A drawer in the base of a cleanroom rack needs its visible face. The opening is 565 mm wide and 110 mm high. A sheet tray, 498 mm wide and 75 mm high, is welded to the back of the face, with its underside 12 mm above the opening's lower edge. The slides' supports begin 17 mm behind the outer surface. Two bought recessed pulls go in, each with a cup 88 × 24 mm and 15 mm deep, a 120 × 54 mm plate in front, and four 3.2 mm blind rivets at ±52 and ±19 mm from its middle. Gloved hands pull up to 15 kg of drawer, and the surface is wiped with isopropanol. Plan on 180 a year.

Gloves and wipes meet this piece every day, so it is brushed 304 with its cut outline broken 0.3 mm. It is 561 × 106 mm, which leaves a 2 mm gap all round for welding error in the opening.

Laser-cut 1.5 mm sheet would flex over that width, so the top and bottom edges are folded back 15 mm. The returns end 2 mm short of the slides' supports, and the lower one stays 8.5 mm below the tray. The tray's edges meet the flat web between the bends, where they can be welded.

The pulls sit 140 mm either side of the middle, so two hands can draw the wide drawer out straight. Their openings are 89 × 25 mm, half a millimetre clear round the cup, and the rivet holes are 3.3 mm. The pull's plate covers both the opening's edge and the gap.

The model, in CadQuery:

```python
"""Wide front, before its cut outline is broken 0.3 mm.

The origin is the middle of the opening, on the outer surface; Y points up and Z out of the rack.
The opening's lower edge is at y = -55.
"""

import cadquery as cq

TUBE = 38
FRAME_Z = 92
BASE_Z = FRAME_Z + TUBE
SHEET, BEND_R = 1.5, 3
DECK_Z = (280, 780, 1280)
EDGE = 40
BASE_H = DECK_Z[0] - EDGE - BASE_Z
BAY = {"Wide": 565, "Narrow": 295}
SEAM = 2
CUP = (88, 24, 15)
PULL_X = {"Wide": (-140, 140), "Narrow": (0,)}
PULL_RIVETS = [(x, z) for x in (-52, 52) for z in (-19, 19)]
RETURN = 15


def channel(length, width, leg):
    """The web's outside lies on the XY plane, and the legs hang from it along X."""
    inside = (
        cq.Workplane("XY", origin=(0, 0, -leg))
        .box(length, width - 2 * SHEET, leg - SHEET, centered=(True, True, False))
        .edges("|X and >Z")
        .fillet(BEND_R)
    )
    return (
        cq.Workplane("XY", origin=(0, 0, -leg))
        .box(length, width, leg, centered=(True, True, False))
        .edges("|X and >Z")
        .fillet(BEND_R + SHEET)
        .cut(inside)
    )


kind = "Wide"

cups = (
    cq.Workplane("XY")
    .pushPoints([(x, 0) for x in PULL_X[kind]])
    .rect(CUP[0] + 1, CUP[1] + 1)
    .extrude(-SHEET)
    .edges("|Z")
    .fillet(3)
)
rivets = (
    cq.Workplane("XY")
    .pushPoints([(x + dx, dy) for x in PULL_X[kind] for dx, dy in PULL_RIVETS])
    .circle(1.65)
    .extrude(-SHEET)
)

front = channel(BAY[kind] - 2 * SEAM, BASE_H - 2 * SEAM, RETURN).cut(cups).cut(rivets)

result = front
```
